This shaft turns a belt pulley, 31 mm wide with a 17 mm bore, in two ball bearings of 15 mm bore and 7 mm width, whose inner faces lie 17.5 mm either side of the pulley's middle. A motor can be coupled at either end by an expanding hub with a 10 mm shank, 14 mm long, that comes in along the axis through an opening whose floor is 39 mm and whose face is 51 mm from the middle. The shaft passes 3.2 N m at 2,143 rpm under a belt pull of up to 780 N, is pushed through a pulley already waiting in its housing, by way of a 28 mm bore, and is needed 4,000 times a year.

Apart from a straight knurl on the pulley's seat, every surface is round about one axis, so the shaft is turned from stainless 303 bar, which cuts freely and doesn't rust in indoor air.

Each end has a 10 mm bore, 14 deep, for the coupling hub. The hub tightens along the axis, so the housing needs no side hole. At 80 mm long, the shaft ends 1 mm above the openings' floors, and nothing rubs there.

The pulley is pressed on a seat of 17.03 mm, up to a 19 mm collar that still passes the 28 mm bore. The collar backs one bearing and the end of the seat backs the other. The journals are ground to 15.01 mm for a light press fit, and the ends beyond them are 14.8 mm, so the bearings slip over them.

Bending is small. The belt's 780 N gives about 5.7 N m at the middle, and 5,700 / 435 mm³ is 13 MPa.

CAD program (CadQuery, mm):

```python
"""Pulley shaft. About z, hollow; the collar lies toward +z."""

import cadquery as cq

BEARING_BORE = 15
BEARING_W = 7
BELT_W = 25
PULLEY_W, PULLEY_BORE = BELT_W + 1, 17  # between the flanges
FLANGE_T = 2.5
FLANGE_Y = PULLEY_W / 2 + FLANGE_T
SHAFT_L, SHAFT_BORE, SHAFT_END_D = 80, 9.5, BEARING_BORE - 0.2  # its ends stand 1 clear of the centring bores' floors
COUPLING_D, COUPLING_DEEP = 10, 14  # H7 at each end, for the jaw coupling's expanding hub, which is tightened along the axis
SHAFT_SEAT_D = PULLEY_BORE + 0.03  # pressed into the pulley; its straight knurl, 10 long next to the collar, isn't drawn
SHAFT_COLLAR_D, SHAFT_COLLAR_L, SHAFT_CHAMFER = 19, 2, 0.4
JOURNAL_D = BEARING_BORE + 0.01  # m5, ground
BEARING_Y = FLANGE_Y + SHAFT_COLLAR_L
CLIP_Y = BEARING_Y + BEARING_W
JOURNAL_Y = CLIP_Y + 0.5


def shaft_outline(side, stock=0.0):
    """(r, z) from one end of the pulley shaft to the shoulder behind its journal; stock is left on the journal for grinding."""
    end, journal, c = SHAFT_END_D / 2, JOURNAL_D / 2 + stock, SHAFT_CHAMFER
    return [(r, side * z) for r, z in ((end - c, SHAFT_L / 2), (end, SHAFT_L / 2 - c), (end, JOURNAL_Y + 2 * c), (journal, JOURNAL_Y - 8 * stock), (journal, BEARING_Y))]


seat, collar, half, c = SHAFT_SEAT_D / 2, SHAFT_COLLAR_D / 2, SHAFT_L / 2, SHAFT_CHAMFER
mouth = [(SHAFT_BORE / 2, half - COUPLING_DEEP), (COUPLING_D / 2, half - COUPLING_DEEP), (COUPLING_D / 2, half - c), (COUPLING_D / 2 + c, half)]
profile = [
    *mouth, *shaft_outline(1), (collar, BEARING_Y), (collar, FLANGE_Y), (seat, FLANGE_Y), (seat, 1 - BEARING_Y), (seat - 0.2, -BEARING_Y),
    *shaft_outline(-1)[::-1], *[(r, -z) for r, z in mouth[::-1]],
]

result = cq.Workplane("XZ").polyline(profile).close().revolve(360, (0, 0, 0), (0, 1, 0))
```
